Inside a six-wheeled robot's hull, one rail a side holds the inner ends of three axles and the drive motor. This is the right-hand one; 25 a year.

Measured from the centreline, the floor and the rear axle:

1. Axles at 0, 336.5 and 673 mm, at heights of 76, 71 and 76. Each bearing carrier has a 56 mm pilot, seats at 111 mm from the centreline, and has M6 screws 36 mm above and below, 11 to each side. The end carriers slide 9 mm away from the middle one to tighten chains.
2. Motor at 198.9 mm, height 71: boss 57.6 mm, M6 screws 45 above and below, 35 to each side. It slides 6 mm rearward. Chain pull reaches 1.2 kN.
3. Chains run from 127 to 196 mm out, up to 126 high. Nothing may drop onto them.
4. An electronics tray stands on M5 mounts at height 137, 132 mm out, at -68 and 315.
5. The hull wall is at 204 mm.
6. Five M6 screws come up through the 4 mm floor, 135 mm out, at -35, 145, 265, 435 and 708.

Everything here hangs on one upright face, with a floor below and a tray above. That makes a channel: a web at 111 mm, a foot 34 mm wide and an upper flange 89 mm wide, all from one 4 mm sheet of 5052 aluminium, laser-cut and folded. It is 809 mm long and 137 high.

The upper flange does two jobs. It carries the tray's mounts at the right height, and it roofs the chains out to 200 mm, which leaves 4 mm to the hull wall. The chains reach 196 mm, so a flange of 81 mm, out to 192, would leave their outer 4 mm bare, with a 12 mm gap to the wall that a dropped screw or nut fits through.

The laser cuts all bores in one setting, so the axle distances don't depend on the folds. The middle carrier gets a round 56.3 mm hole. At the ends the same hole and its screw holes are drawn out by 9 mm, and the motor's by 6 mm rearward. Three rounded windows open the web between them.

The foot has five holes for pressed-in M6 nuts, and the flange two for M5, so nobody has to hold a nut inside the channel.

CAD program (build123d, mm):

```python
"""Right bearing rail: x to the right from the centreline, y forward with the rear axle at 165, z up with the floor's top at 89."""

import math
from functools import cache
from build123d import *

CLEAR = {3: 3.4, 4: 4.5, 5: 5.5, 6: 6.6, 8: 9}
CLINCH = {4: (5.4, 7.9, 2), 5: (6.4, 8.7, 2), 6: (8.7, 11, 4)}  # shank, body, height
TYRE_R = 160
CHAIN_PITCH = 12.7
AXLE_PITCH = 26.5 * CHAIN_PITCH
MIDDLE_DROP = 5  # the middle tyres take most of the weight, so the others scrub lightly in a turn
CHAIN_SLOPE = math.degrees(math.asin(MIDDLE_DROP / AXLE_PITCH))
AXLE_Y = [165 + k * AXLE_PITCH * math.cos(math.radians(CHAIN_SLOPE)) for k in range(3)]
AXLE_Z = [TYRE_R + MIDDLE_DROP, TYRE_R, TYRE_R + MIDDLE_DROP]
AXLE_TRAVEL, MOTOR_TRAVEL = (-9, 0, 9), -6  # along y, in slots: this takes up 2% of each chain
CARRIER_D = 56
CARRIER_BOLTS = [(z, y) for z in (-36, 36) for y in (-11, 11)]
MOTOR_SPAN = 137.6  # a chain of 40 links
MOTOR_Y = AXLE_Y[1] - MOTOR_SPAN
MOTOR_BOLTS = [(z, y) for z in (-45, 45) for y in (-35, 35)]  # clear of the chains
WALL = 4
FLOOR_Z = 85
BEAM_X, BEAM_Y, BEAM_Z, BEAM_FOOT, BEAM_GUARD = 111, (84, 893), 226, 34, 89  # inner bearing rails; the guard ends 4 beyond the chains
BEAM_WINDOWS, BEAM_WINDOW_H = [(225, 295), (565, 660), (680, 775)], 76
BEAM_SCREWS = [(135, y) for y in (130, 310, 430, 600, 873)]
MOUNTS = [(s * 132, y) for s in (-1, 1) for y in (97, 480)]


def across(y):
    """The upright plane at y; it faces the rear."""
    return Plane.XZ.offset(-y)


def level(z):
    return Plane.XY.offset(z)


def outline(corners, plane=Plane.XY):
    """A polygon; a third number rounds that corner."""
    if sum(a[0] * b[1] - a[1] * b[0] for a, b in zip(corners, [*corners[1:], corners[0]])) < 0:
        corners = corners[::-1]
    with BuildSketch(plane) as sketch:
        Polygon(*[c[:2] for c in corners], align=None)
        for c in corners:
            if len(c) > 2 and c[2]:
                fillet(sketch.vertices().sort_by_distance((*c[:2], 0))[0], c[2])
    return sketch.sketch


def oblong(u0, u1, v0, v1, plane=Plane.XY, r=0):
    return outline([(u0, v0, r), (u1, v0, r), (u1, v1, r), (u0, v1, r)], plane)


def discs(centres, diameter, plane=Plane.XY):
    with BuildSketch(plane) as sketch:
        with Locations(*centres):
            Circle(diameter / 2)
    return sketch.sketch


def folded(path, thickness, plane):
    """The section of a sheet that lies to the left of path, bent at an inside radius of one thickness."""
    points = [Vector(*p) for p in path]
    ways = [(b - a).normalized() for a, b in zip(points, points[1:])]
    near, far = [], []
    for p, a, b in zip(points, [ways[0], *ways], [*ways, ways[-1]]):
        q = p + Vector(-(a + b).Y, (a + b).X) * (thickness / (1 + a.dot(b)))
        turn = round(a.cross(b).Z)
        near.append((p.X, p.Y, thickness * {0: 0, 1: 2, -1: 1}[turn]))
        far.append((q.X, q.Y, thickness * {0: 0, 1: 1, -1: 2}[turn]))
    return outline(near + far[::-1], plane)


def cut_through(sketch):
    extrude(sketch, 1500, both=True, mode=Mode.SUBTRACT)


def holes(centres, diameter, plane=Plane.XY, reach=1500):
    """Plain holes, as far as reach to both sides of the plane."""
    extrude(discs(centres, diameter, plane), reach, both=True, mode=Mode.SUBTRACT)


def slots(centre, bolts, width, travel):
    """Slots across the hull that run from the bolts (z, y) round a centre (y, z) along y."""
    with BuildSketch(Plane.YZ) as sketch:
        with Locations(*[(centre[0] + y + travel / 2, centre[1] + z) for z, y in bolts]):
            if travel:
                SlotCenterToCenter(abs(travel), width)
            else:
                Circle(width / 2)
    cut_through(sketch.sketch)


AXLES = list(zip(AXLE_Y, AXLE_Z))


def carrier_slots():
    for axle, travel in zip(AXLES, AXLE_TRAVEL):
        slots(axle, [(0, 0)], CARRIER_D + 0.3, travel)
        slots(axle, CARRIER_BOLTS, CLEAR[6], travel)


@cache
def make_right_bearing_rail():
    """A channel that carries the inner bearings and the gearmotor; its upper flange guards the chains."""
    foot = FLOOR_Z + WALL
    with BuildPart() as rail:
        path = [(BEAM_X + BEAM_GUARD, BEAM_Z), (BEAM_X, BEAM_Z), (BEAM_X, foot), (BEAM_X + BEAM_FOOT, foot)]
        extrude(folded(path, WALL, across(BEAM_Y[1])), BEAM_Y[1] - BEAM_Y[0])
        carrier_slots()
        slots((MOTOR_Y, AXLE_Z[1]), [(0, 0)], 58, MOTOR_TRAVEL)  # the motor's sprocket passes
        slots((MOTOR_Y, AXLE_Z[1]), MOTOR_BOLTS, CLEAR[6], MOTOR_TRAVEL)
        for span in BEAM_WINDOWS:
            cut_through(oblong(*span, TYRE_R - BEAM_WINDOW_H / 2, TYRE_R + BEAM_WINDOW_H / 2, Plane.YZ, 20))
        holes(BEAM_SCREWS, CLINCH[6][0], level(foot), WALL)
        holes(MOUNTS[2:], CLINCH[5][0], level(BEAM_Z), WALL)
    return rail.part


result = make_right_bearing_rail()
```
